A standard hobby servo rolls a drone's camera, and this part holds it to four M3 spacers with ends 8 mm across. With the servo's output axis as datum, the servo's body is 40.4 x 20 mm with its centre 10.1 mm up, its ear holes lie on 49.5 x 10 mm about that centre, and the spacers stand 18 mm to either side at 21 and 41 mm up. A bearing fixes the axis elsewhere, so the servo must be able to settle by 1 mm in any direction before it is tightened; the servo gives 0.8 N m at peak, the axis pushes endwise with 11 N, and thirty a year are needed.

What matters here is that the servo finds its own axis, so the play goes into the spacer holes. They are 5 mm for an M3 screw, which gives 1 mm each way, and an 8 mm spacer end still covers the hole at full offset. Wide washers do the same on the other side.

Shared by four spacers about 20 mm from their common centre, 0.8 N m comes to roughly 10 N at each. That is little. The endwise 11 N asks more, since the plate hangs below its spacers: the lower ear takes 11 x 34.85 / 49.5 = 7.7 N, 35.7 mm below the lower pair. That makes 0.28 N m on two strips of 8.7 x 2 mm beside the spacer holes, or 24 MPa, where phenolic laminate bears about 100 MPa in bending. So 2 mm phenolic laminate is enough, routed to shape.

The servo window is 41 x 20.6 mm, with four 3.4 mm holes for the ears. The plate is 48 mm wide at the spacers and tapers to 20 mm at the foot, where only the lower ear has to be held. About 2.5 mm of laminate is left at the narrowest places, between the window and the ear holes. Outer corners have a 4 mm radius.

The part in OpenSCAD (millimetres):

```openscad
// Servo plate, drawn with y up and the servo's output axis at x = 0, y = 110.

$fn = 96;

PLATE = 2;
M3_HOLE = 3.4;
ROLL_Z = 110;
SERVO_L = 40.4;
SERVO_W = 20;
SERVO_AXIS = 10.1;
SERVO_HOLES = [49.5, 10];
SERVO_MID = SERVO_AXIS - SERVO_L / 2;
SERVO_SCREWS = [for (x = [-1, 1], y = [-1, 1]) [SERVO_MID + x * SERVO_HOLES[0] / 2, y * SERVO_HOLES[1] / 2]];
FLOAT_HOLE = 5;  // lets the plate and its servo settle to the bearing's axis before the spacers' screws are tightened
SERVO_SPACERS = [for (y = [-18, 18], z = [131, 151]) [y, z]];
CORNER_R = 4;
WINDOW_R = 1.5;

// Window and screw holes for a standard servo, about its output.
module servo_holes() {
    translate([SERVO_MID, 0])
        offset(r = WINDOW_R)
            square([SERVO_L + 0.6 - 2 * WINDOW_R, SERVO_W + 0.6 - 2 * WINDOW_R], center = true);
    for (p = SERVO_SCREWS)
        translate(p) circle(d = M3_HOLE);
}

module outline() {
    right = [[24, 157], [24, 124], [14, 100], [10, 90]];
    left = [for (p = right) [-p[0], p[1]]];
    // outer corners, then the shallow inner ones
    offset(r = CORNER_R) offset(delta = -CORNER_R)
        offset(r = -CORNER_R) offset(delta = CORNER_R)
            polygon(concat(left, [for (i = [3:-1:0]) right[i]]));
}

linear_extrude(height = PLATE)
    difference() {
        outline();
        translate([0, ROLL_Z]) rotate(-90) servo_holes();
        for (p = SERVO_SPACERS)
            translate(p) circle(d = FLOAT_HOLE);
    }
```
